This is the fixed housing of a robot joint reducer. Heights run along the axis from the flange's front face, plus toward the output.

- Robot: 190 mm pilot behind the flange, sealed with 2 mm O-ring cord; flange 222 mm, from -15 to 0. On a 206 mm circle: M8 clearance holes every 22.5° except at 225°, 8 mm pins at 101.25° and 281.25°, M8 jacking threads every 90° from 56.25°.
- Forty loose pins, 6 mm, lie parallel to the axis on a 153 mm circle between -12 and +12, with almost no play. They are the fixed teeth.
- Lobed discs sweep a 153 mm circle inside them.
- Two bearing outer rings, 165 x 18 mm, start at -12 and +12 and must run true to the pins.
- A 183 x 10 mm seal sits at +31.5.
- The output face turns at +45; stay below it.
- Peak torque 2,940 N m, tilt 1,700 N m.
- 3,000 a year; our grinder does only round and flat faces.

The pins need forty accurate grooves, and our grinder can't reach that shape. I broach all forty in one stroke. The 164.97 mm bearing seats are wider than the groove bottoms at 159 mm, so the broach runs clear at both ends. The seats are then ground true to the grooves and hold the rings by 0.03 mm of press.

The body is a ductile iron casting, turned and drilled. It has 12.5 mm of wall round the bearings, 11 mm at the O-ring groove and 3.5 mm at the seal. Between the grooves the land is 154 mm across and clears the discs by 0.5 mm. The grooves are slightly less than half round, so the discs must be in place to hold the pins.

The O-ring groove is 1.5 mm deep and squeezes the 2 mm cord by a quarter. Fifteen M8 bolts at about 17 kN each hold 15 x 17 x 0.15 x 0.103 = 3.9 kN m by friction, above the peak torque.

CAD program (CadQuery, mm):

```python
"""Case."""

import math
import cadquery as cq

LEAD = 0.5  # lead-in of bores, seats and shaft ends
EDGE = 0.3  # broken edges
PINS = 40
PIN_D = 6
PIN_CIRCLE_D = 153
PIN_START = 3.75  # the first groove's angle from a bolt hole
DISC_PITCH = 12
MAIN_OD = 165
MAIN_W = 18
MAIN_SEAT_D = MAIN_OD - 0.03  # N7
CASE_D, RIM_Z = 190, 42
FLANGE_D, FLANGE_Z, FLANGE_T = 222, 0, 15
BOLT_CIRCLE_D, BOLT_D, BOLT_PLACES, BLANK_PLACE = 206, 9, 16, 10  # M8 clearance; one place of the ring is not drilled
FLANGE_PIN_D, FLANGE_PIN_ANGLE = 8, 101.25
JACK_D, JACKS, JACK_ANGLE = 8, 4, 56.25  # M8 jacking threads
LAND_D = 154  # between the pin grooves
O_GROOVE_D, O_GROOVE_W, O_GROOVE_Z = 187, 2.65, -25  # for the host's O-ring of 2 mm cord
SEAL_OD = 183
SEAL_Z = 31.5
MAIN_Z = DISC_PITCH + MAIN_W


def polar(radius, degrees):
    return radius * math.cos(math.radians(degrees)), radius * math.sin(math.radians(degrees))


def broken(corners):
    """Corners (diameter, z) or (diameter, z, chamfer) of a closed half section, as points (radius, z)."""
    plain = [cq.Vector(c[0] / 2, c[1]) for c in corners]
    points = []
    for k, (corner, at) in enumerate(zip(corners, plain)):
        neighbours = (plain[k - 1], plain[(k + 1) % len(plain)])
        points += [at + (n - at).normalized() * corner[2] for n in neighbours] if len(corner) > 2 else [at]
    return [(p.x, p.y) for p in points]


def half_section(*corners):
    return cq.Workplane("XZ").polyline(broken(corners)).close()


def through_hole(d, length, mouth=EDGE):
    """A hole down from z = 0, broken at both mouths."""
    return half_section(
        (0, 0), (d + 2 * mouth, 0), (d, -mouth), (d, mouth - length), (d + 2 * mouth, -length), (0, -length)
    ).revolve(360, (0, 0, 0), (0, 1, 0))


PIN_SPOTS = [polar(PIN_CIRCLE_D / 2, PIN_START + 360 * k / PINS) for k in range(PINS)]
BOLT_SPOTS = [polar(BOLT_CIRCLE_D / 2, 360 * k / BOLT_PLACES) for k in range(BOLT_PLACES) if k != BLANK_PLACE]
JACK_SPOTS = [polar(BOLT_CIRCLE_D / 2, JACK_ANGLE + 360 * k / JACKS) for k in range(JACKS)]
FLANGE_PIN_SPOTS = [polar(BOLT_CIRCLE_D / 2, FLANGE_PIN_ANGLE + turn) for turn in (0, 180)]


def is_groove_edge(edge):
    """Whether an upright edge is one between the land and a pin groove."""
    at = edge.Center()
    return abs(at.y) > EDGE and math.hypot(at.x, at.y) < LAND_D / 2 + 0.001


case = half_section(
    (MAIN_SEAT_D, -MAIN_Z, LEAD), (CASE_D, -MAIN_Z, 2 * LEAD), (CASE_D, FLANGE_Z - FLANGE_T),  # rear pilot
    (FLANGE_D, FLANGE_Z - FLANGE_T, LEAD), (FLANGE_D, FLANGE_Z, LEAD), (CASE_D, FLANGE_Z), (CASE_D, RIM_Z, EDGE),
    (SEAL_OD, RIM_Z, EDGE), (SEAL_OD, SEAL_Z), (MAIN_SEAT_D, SEAL_Z, LEAD),
    (MAIN_SEAT_D, DISC_PITCH), (LAND_D, DISC_PITCH), (LAND_D, -DISC_PITCH), (MAIN_SEAT_D, -DISC_PITCH),
).revolve(360, (0, 0, 0), (0, 1, 0))

# All grooves are broached in one stroke instead of ground, and the bearing seats are ground true to them
case = case.cut(cq.Workplane("XY").pushPoints(PIN_SPOTS).circle(PIN_D / 2).extrude(DISC_PITCH, both=True))
case = case.edges("|Z").filter(is_groove_edge).fillet(EDGE)

case = case.cut(
    cq.Workplane("XY", origin=(0, 0, O_GROOVE_Z)).circle(FLANGE_D / 2).circle(O_GROOVE_D / 2).extrude(O_GROOVE_W)
)
for spots, d in ((BOLT_SPOTS, BOLT_D), (JACK_SPOTS, JACK_D), (FLANGE_PIN_SPOTS, FLANGE_PIN_D)):
    hole = through_hole(d, FLANGE_T).val()
    case = case.cut(cq.Workplane("XY").pushPoints([(x, y, FLANGE_Z) for x, y in spots]).eachpoint(hole))

result = case
```
